The front of an outdoor control box needs a cover that finishes it and helps to keep water out round its display, key and light bar. It lies in a recess of 64.6 × 176.6 mm, 0.5 mm deep, with 4.3 mm corners. From the recess's centre, along its length, a 36 × 24 mm view of the display is centred at +51 mm, a key with a 13.5 mm rubber ring at +22 mm, and a light bar, 75 × 5 mm with round ends, at -32 mm. Beneath it lie a 42 × 30 mm window and the light bar's 79 × 9 mm flange, both flush with the recess's floor, and the key seal's 22.6 mm rim, 0.2 mm lower. Sun, rain and gloved fingers reach it; 30,000 are made a year.

Everything here is flat, so I cut the cover from 0.375 mm polycarbonate sheet, backed with 0.125 mm of adhesive, with a steel-rule die, which costs far less than a mould. At 0.5 mm in all it lies flush in the recess and leaves no edge to catch. The outline is 64 × 176 mm with 4 mm corners, for 0.3 mm of play all round.

The three openings are smaller than the parts below, so the sheet laps over their edges. Its adhesive can seal 3 mm round the window and 1.7 mm round the light bar; the key seal's rim lies lower, and the sheet only covers it, by about 4 mm. The key's hole is 14.5 mm, which leaves 0.5 mm round the moving rubber ring. The bar's slot is 75.6 × 5.6 mm. At least 8.9 mm of sheet remains between openings, so it doesn't tear when it is laid.

The part in FreeCAD (millimetres):

```python
"""Panel."""

import FreeCAD as App
import Part
from FreeCAD import Vector

PANEL_W, PANEL_L, PANEL_R, PANEL_T, PANEL_PLAY = 64, 176, 4, 0.5, 0.3
SCREEN_W = 36
SCREEN_H = 24
SCREEN_Y = 51
BUTTON_Y = 22
BUTTON_HOLE = 14.5
BAR_Y = -32
BAR_L = 75
BAR_W = 5


def openings(round_screen, button, round_bar, thick):
    """Screen, button and light bar, each with a margin."""
    screen = plate(SCREEN_W + 2 * round_screen, SCREEN_H + 2 * round_screen, 0.8, thick)
    screen.translate(Vector(0, SCREEN_Y, 0))
    hole = Part.makeCylinder(button / 2, thick, Vector(0, BUTTON_Y, 0))

    r = BAR_W / 2 + round_bar
    end = BAR_L / 2 + round_bar
    low, high = BAR_Y - end + r, BAR_Y + end - r
    outline = Part.Wire([
        Part.LineSegment(Vector(r, low, 0), Vector(r, high, 0)).toShape(),
        Part.Arc(Vector(r, high, 0), Vector(0, high + r, 0), Vector(-r, high, 0)).toShape(),
        Part.LineSegment(Vector(-r, high, 0), Vector(-r, low, 0)).toShape(),
        Part.Arc(Vector(-r, low, 0), Vector(0, low - r, 0), Vector(r, low, 0)).toShape(),
    ])
    bar = Part.Face(outline).extrude(Vector(0, 0, thick))
    return [screen, hole, bar]


def plate(wide, long, corner, thick):
    box = Part.makeBox(wide, long, thick, Vector(-wide / 2, -long / 2, 0))
    corners = [e for e in box.Edges if e.BoundBox.ZLength > thick / 2]
    return box.makeFillet(corner, corners)


panel = plate(PANEL_W, PANEL_L, PANEL_R, PANEL_T)
for opening in openings(0, BUTTON_HOLE, PANEL_PLAY, PANEL_T):
    panel = panel.cut(opening)

result = panel
Part.show(result)
```
